This is the output of a planetary gear in a wheel hub: it gathers three planets' torque, 60 N m at peak, and the wheel bolts to it. 600 a year, in grease.

Datum: the axis, and the plane where a ring-shaped plate closes the planets in; outward positive.

- Planets: 22 mm over the tips, on a 14.7 mm radius at 0, 120 and 240 degrees; with washers they fill 0 to 10.2. Their 6 mm pins, 22 long, reach 5 mm into the plate.
- Plate: M3 screws at 15.8 mm radius, at 60, 180 and 300 degrees.
- Sun gear: 10.2 mm across, reaching 9.6.
- Bearing: 40 mm bore, 10.2 to 17.2, loaded with 1,340 N.
- Seal: for a 45 mm shaft, lip at 18.0 to 18.5.
- Wheel: seats at 22; 18 mm pilot bore, 4 mm long; M5 screws on a 31 mm circle at 30 degrees and every 60 on. An M3 screw on the axis holds its cap.

Each planet pin pushes with 60 / 3 / 0.0147 = 1,360 N, so the pins need support at both ends. The carrier holds one end, and three posts between the planets reach down to the plate that holds the other.

Posts and disc are one piece of 42CrMo4, so the posts carry the plate's share of the torque straight into the disc. It is turned, then three round pockets of 11.6 mm radius are milled for the planets, 0.6 mm clear of their tips. The pin holes are reamed in the same set-up. They are blind and 7 mm deep, which shuts the pins in.

Outside, bearing seat and seal land are ground together. The 43 mm shoulder between them is only 0.2 mm long, so the 45 mm land starts at 17.4, 0.6 mm inside the lip. The wheel's pilot stands 2.7 mm high. Its six M5 threads fall between the pin holes with 2.4 mm of metal left, so the two may overlap in depth and the disc stays 11.8 mm thick.

The part in FreeCAD (millimetres):

```python
"""Carrier."""

import math
import FreeCAD as App
import Part
from FreeCAD import Vector


def polar(radius, angle, centre=(0, 0)):
    return (centre[0] + radius * math.cos(math.radians(angle)), centre[1] + radius * math.sin(math.radians(angle)))


def ring_of(radius, count, start=0):
    return [polar(radius, start + 360 * k / count) for k in range(count)]


PITCH = {2.5: 0.45, 3: 0.5, 4: 0.7, 5: 0.8}
TAP_DRILL = {2.5: 2.05, 3: 2.5, 4: 3.3, 5: 4.2}
DRILL_POINT = 140
REAM_STOCK, REAM_RUN_OUT = 0.2, 0.6
LEAD_IN = 0.3
FIT = 0.03
SEAT_GRIP = 0.008
UNDERSIZE = 0.02
WHEEL_BEARING = (40, 52, 7)  # 6808: bore, outside, width
OUTPUT_SEAL = (45, 52, 4)  # G45x52x4
PIN_D = 6
PIN_FAST = PIN_D - UNDERSIZE
THRUST_T = 0.5
THRUST_PLAY = 0.1
MODULE = 0.7
SUN_TEETH = 12
PLANET_TEETH = 30
PLANETS = 3
PLANET_W = 9
PLANET_R = MODULE * (SUN_TEETH + PLANET_TEETH) / 2
RING_W = PLANET_W + 2 * (THRUST_T + THRUST_PLAY)
CARRIER_L, SHOULDER_D, SHOULDER_L, POST_D, POST_BORE, PLANET_ROOM_R = 22, 43, 0.2, 39.6, 20, 11.6  # a short shoulder keeps the seal's land under the lip through the end play
CARRIER_THREAD = 6
PLANET_PIN_L, PIN_IN_PLATE, PIN_END_PLAY = 22, 5, 0.2  # the pins are shut in by blind holes
PLANET_POINTS = ring_of(PLANET_R, PLANETS)
CARRIER_SCREWS = ring_of(15.8, PLANETS, 60)
WHEEL_PILOT_D, WHEEL_PILOT_H, WHEEL_THREAD = 18, 2.7, 7.3
WHEEL_SCREWS = ring_of(15.5, 6, 30)
HUB_CAP_THREAD = 6.2


def chamfered(profile):
    """The corners of a half section (r, z), where a third number is the chamfer at that corner."""
    points = []
    for before, corner, after in zip(profile[-1:] + profile[:-1], profile, profile[1:] + profile[:1]):
        if len(corner) == 2:
            points.append(corner)
            continue
        for other in (before, after):
            share = corner[2] / math.dist(corner[:2], other[:2])
            points.append(tuple(a + (b - a) * share for a, b in zip(corner[:2], other[:2])))
    return points


def half_section(profile):
    points = [Vector(r, 0, z) for r, z in chamfered(profile)]
    return Part.Face(Part.makePolygon(points + points[:1]))


def point_length(d):
    return d / 2 / math.tan(math.radians(DRILL_POINT / 2))


def hole_tool(steps, mouth=0.0):
    """What a blind hole takes away below z = 0: (diameter, depth) steps, a chamfered mouth and the drill's point."""
    profile, top = [(0, 0), (steps[0][0] / 2 + mouth, 0)], mouth
    for d, depth in steps:
        profile += [(d / 2, -top), (d / 2, -depth)]
        top = depth
    profile.append((0, -top - point_length(steps[-1][0])))
    return half_section(list(dict.fromkeys(profile))).revolve(Vector(0, 0, 0), Vector(0, 0, 1), 360)


def tapped_hole(d, depth):
    return hole_tool([(d, depth), (TAP_DRILL[d], depth + 2 * PITCH[d])])


def reamed_hole(d, depth):
    return hole_tool([(d, depth), (round(d) - REAM_STOCK, depth + REAM_RUN_OUT)], LEAD_IN)


def on_top(points, z):
    return [App.Placement(Vector(x, y, z), App.Rotation()) for x, y in points]


def from_below(points, z):
    return [App.Placement(Vector(x, y, z), App.Rotation(Vector(1, 0, 0), 180)) for x, y in points]


def placed(tool, placements):
    return [tool.transformed(placement.toMatrix()) for placement in placements]


CARRIER_SHOULDER_Z = RING_W + WHEEL_BEARING[2]
PIN_IN_CARRIER = PLANET_PIN_L - PIN_IN_PLATE - RING_W
WHEEL_SEAT_R = (WHEEL_BEARING[0] + SEAT_GRIP) / 2
CARRIER_PROFILE = [
    (0, RING_W), (POST_BORE / 2, RING_W), (POST_BORE / 2, 0), (POST_D / 2, 0, LEAD_IN), (POST_D / 2, RING_W - 0.5), (WHEEL_SEAT_R, RING_W),
    (WHEEL_SEAT_R, CARRIER_SHOULDER_Z), (SHOULDER_D / 2, CARRIER_SHOULDER_Z), (SHOULDER_D / 2, CARRIER_SHOULDER_Z + SHOULDER_L),
    (OUTPUT_SEAL[0] / 2, CARRIER_SHOULDER_Z + SHOULDER_L), (OUTPUT_SEAL[0] / 2, CARRIER_L, 0.5), ((WHEEL_PILOT_D - FIT) / 2, CARRIER_L),
    ((WHEEL_PILOT_D - FIT) / 2, CARRIER_L + WHEEL_PILOT_H, LEAD_IN), (0, CARRIER_L + WHEEL_PILOT_H)]

carrier = half_section(CARRIER_PROFILE).revolve(Vector(0, 0, 0), Vector(0, 0, 1), 360)
carrier = carrier.cut([Part.makeCylinder(PLANET_ROOM_R, RING_W, Vector(x, y, 0)) for x, y in PLANET_POINTS]).removeSplitter()

holes = placed(reamed_hole(PIN_FAST, PIN_IN_CARRIER + PIN_END_PLAY), from_below(PLANET_POINTS, RING_W))
holes += placed(tapped_hole(3, CARRIER_THREAD), from_below(CARRIER_SCREWS, 0))
holes += placed(tapped_hole(5, WHEEL_THREAD), on_top(WHEEL_SCREWS, CARRIER_L))
holes += placed(tapped_hole(3, HUB_CAP_THREAD), on_top([(0, 0)], CARRIER_L + WHEEL_PILOT_H))
carrier = carrier.cut(holes).removeSplitter()

result = carrier
Part.show(result)
```
